This is the front shell of a stereo headset, worn for an hour at a time by the operator of a remote robot, so it should be light; six are needed a year. Measured from the middle of its front top edge, it encloses a display unit 160 mm wide, 29.5 to 75.5 mm back and 18 to 90 mm down, held from both sides by M4 thumb screws with 16 x 5 mm heads, 62 mm back and 54 down. Two plugs, 14 x 6 and 6 x 6 mm at their tips, enter from above at 8 and 40 mm to the right and 16 back, into sockets 35 mm down, and their bodies are up to 23 mm tall; behind, a headband 192 mm wide begins 88.8 mm back, with screw tabs inside the shell's sides 80 mm back, 24 and 96 down.

Weight on the head decides the wall. At 2.5 mm, a shell 192 x 88 x 118 mm has about 77,000 mm² of skin, so PA12 at 1 g/cm³ comes to roughly 190 g. Six a year rule out a mould; the shell is printed in powder, filled and painted.

The back is open, so the display slides in from the wearer's side. The front bulges by 8 mm and the edges are rounded by 11 mm.

A notch 66 mm wide and 32 deep lets both plugs sit below the top edge, and is open at the front for the fingers. Its floor has a close opening for each plug tip and stays 0.5 mm off the sockets.

The thumb screws lie in recesses 7 mm deep, so their 5 mm heads do not stand out. Inside, 14 mm bosses carry their clamping force to the display. Four 2.4 mm holes, with shallow seats for the heads, fix the headband's tabs.

The part in CadQuery (millimetres):

```python
"""Visor, from the middle of its front top edge: X points to the wearer's left, Y back and Z up."""

import cadquery as cq

VISOR, VISOR_EDGE, VISOR_WALL, VISOR_BULGE = (192, 88, 118), 11, 2.5, 8
NOTCH, NOTCH_X, PLUG_X, PLUG_Y = (66, 26, 32), -23, (-8, -40), 16
KNOB_AT = (62, -54)
BAND_SCREWS, HEAD_SINK = (-24, -96), 0.6  # the seats for the heads of the headband's screws lie this far below the skin
DISPLAY = (160, 46, 72)
CLEAR = {1.6: 1.8, 2: 2.4, 2.5: 2.9, 3: 3.4, 4: 4.5, 5: 5.5, 6: 6.6, 8: 9}

KNOB_SEAT, BAND_SCREW_Y = VISOR[0] / 2 - 7, VISOR[1] - 8


def make_visor():
    wide, deep, high = VISOR

    def body(inset):
        half, front, rear = wide / 2 - inset, VISOR_BULGE + inset, deep + inset
        solid = (
            cq.Workplane("XY", origin=(0, 0, -inset))
            .moveTo(-half, front)
            .threePointArc((0, inset), (half, front))
            .lineTo(half, rear)
            .lineTo(-half, rear)
            .close()
            .extrude(2 * inset - high)
            .edges("not >Y")
            .fillet(VISOR_EDGE - inset)
        )
        # notch for the plugs
        notch = (
            cq.Workplane("XY")
            .box(NOTCH[0] + 2 * inset, 2 * (NOTCH[1] + inset), 2 * (NOTCH[2] + inset))
            .edges("|Y")
            .fillet(5 + inset)
            .translate((NOTCH_X, 0, 0))
        )
        # recesses for the knobs
        recess = (
            cq.Workplane("YZ", origin=(KNOB_SEAT - inset, deep, KNOB_AT[1]))
            .rect(2 * (deep - KNOB_AT[0] + 15 + inset), 30 + 2 * inset)
            .extrude(wide - KNOB_SEAT + inset)
            .edges("|X")
            .fillet(14 + inset)
        )
        return solid.cut(notch).cut(recess).cut(recess.mirror("YZ"))

    visor = body(0).cut(body(VISOR_WALL))

    for side in (-1, 1):
        boss = (
            cq.Workplane("YZ", origin=(side * DISPLAY[0] / 2, *KNOB_AT))
            .circle(14 / 2)
            .extrude(side * (KNOB_SEAT - 1 - DISPLAY[0] / 2))
        )
        visor = visor.union(boss)

    for x, size in zip(PLUG_X, (14, 6)):
        plug = (
            cq.Workplane("XY", origin=(x, PLUG_Y, -NOTCH[2]))
            .rect(size + 0.6, 6.6)
            .extrude(-VISOR_WALL)
        )
        visor = visor.cut(plug)

    screws = [(BAND_SCREW_Y, z) for z in BAND_SCREWS]
    for side in (-1, 1):
        seats = (
            cq.Workplane("YZ", origin=(side * wide / 2, 0, 0))
            .pushPoints(screws)
            .circle(4.6 / 2)
            .extrude(-side * HEAD_SINK)
        )
        visor = visor.cut(seats)

    knob_holes = cq.Workplane("YZ").center(*KNOB_AT).circle(CLEAR[4] / 2).extrude(wide, both=True)
    screw_holes = cq.Workplane("YZ").pushPoints(screws).circle(CLEAR[2] / 2).extrude(wide, both=True)
    return visor.cut(knob_holes).cut(screw_holes)


result = make_visor()
```
